A sealed roller bearing, 60 × 110 × 34, sits in a bore of the machine's front frame plate against a shoulder. Its outer ring stands 5.25 proud of the plate's face. We need a part that keeps this ring in place with about 0.1 of end play.

Measured outward from the plate's face, on the shaft's axis: a collar 70 across turns through the middle at 140 rpm. The bearing's inner ring, 76 across, and its seal must not be touched. A gear follows, with its hub, 110 across, starting at 14.25 and its web at 24.25. A bolt head 48 across stands on the plate, 106 from the axis. The gears are spur gears, so end thrust is slight. The plate can be drilled and tapped. Grease and scale get everywhere here. Yearly need: 200.

End thrust is slight, so mild steel does. A disc is plasma cut from S235, then turned and drilled.

It is 10 thick, which leaves 4.25 to the gear's hub, and 150 across, which clears the bolt head by 7. A recess 110.1 across and 5.35 deep fits over the proud ring. That centres the cover and leaves the 0.1 of end play, so no separate spigot is needed.

Only a rim 4 wide faces the outer ring. Inside it the floor is 0.6 deeper and stays off the seal and inner ring. The bore is 71, half a millimetre clear of the collar all round.

Four 9 mm holes on a 130 circle take M8 screws. Their heads lie outside the gear's hub and short of its web.

CAD program (build123d, mm):

```python
"""Countershaft cover."""

import math
from build123d import *

def polar(radius, angle, about=(0, 0)):
    return about[0] + radius * math.cos(math.radians(angle)), about[1] + radius * math.sin(math.radians(angle))


def diagonals(radius):
    """Four places on a circle, between the axes."""
    return [polar(radius, 45 + 90 * k) for k in range(4)]


T32 = 31.75
CLEAR = {4: 4.5, 5: 5.5, 6: 6.6, 8: 9, 10: 11, 12: 13.5, 16: 17.5, 20: 22}
INNER = 26  # half the gap between the plates
FACE = INNER + T32
RUN_PLAY = 0.1
GEAR_BEARING = (60, 110, 34)
FRONT_SEAT_Y = 29
SEAT_SHOULDER = 4
COVER_PLAY = 0.1
GEAR_JOURNAL_Y = FRONT_SEAT_Y + GEAR_BEARING[2]
COUNTER_COLLAR_D = 70
COVER_D, COVER_T, COVER_SCREWS = 150, 10, diagonals(65)
UP = (0, 0, 1)
ON_FLOOR = (Align.CENTER, Align.CENTER, Align.MIN)
CUT = Mode.SUBTRACT


def outline(points):
    """A face through corners (x, y) or (x, y, radius)."""
    corners = [p[:2] for p in points]
    if sum(a[0] * b[1] - a[1] * b[0] for a, b in zip(corners, corners[1:] + corners[:1])) < 0:
        corners.reverse()
    with BuildSketch() as sketch:
        Polygon(*corners, align=None)
        for x, y, radius in (p for p in points if len(p) == 3):
            fillet(sketch.vertices().sort_by_distance((x, y, 0))[0], radius)
    return sketch.sketch


def turned(profile, mode=Mode.ADD, at=Location()):
    """Revolves a profile of (radius, z) or (radius, z, fillet) about z."""
    revolve(outline(profile).moved(at * Plane.XZ.location), Axis.Z.located(at), mode=mode)


def at_level(points, z):
    return [(x, y, z) for x, y in points]


def drill(mouths, way, diameter, depth):
    with Locations(*[Plane(mouth, z_dir=way) for mouth in mouths]):
        Cylinder(diameter / 2, depth, align=ON_FLOOR, mode=CUT)


def holes(points, diameter, z0, z1):
    drill(at_level(points, z0), UP, diameter, z1 - z0)


def bearing_cover(collar, underside):
    """underside: its profile from the bore outward; z = 0 lies on the frame."""
    bore, rim = collar / 2 + 0.5, COVER_D / 2
    with BuildPart() as cover:
        turned([(bore, underside[0][1]), *underside, (rim, 0), (rim, COVER_T - 1), (rim - 1, COVER_T), (bore, COVER_T)])
        holes(COVER_SCREWS, CLEAR[8], 0, COVER_T)
    return cover.part


seat, floor = (GEAR_BEARING[1] + RUN_PLAY) / 2, GEAR_JOURNAL_Y + COVER_PLAY - FACE

result = bearing_cover(COUNTER_COLLAR_D, [(seat - SEAT_SHOULDER, floor + 0.6), (seat - SEAT_SHOULDER, floor), (seat, floor), (seat, 0)])
```
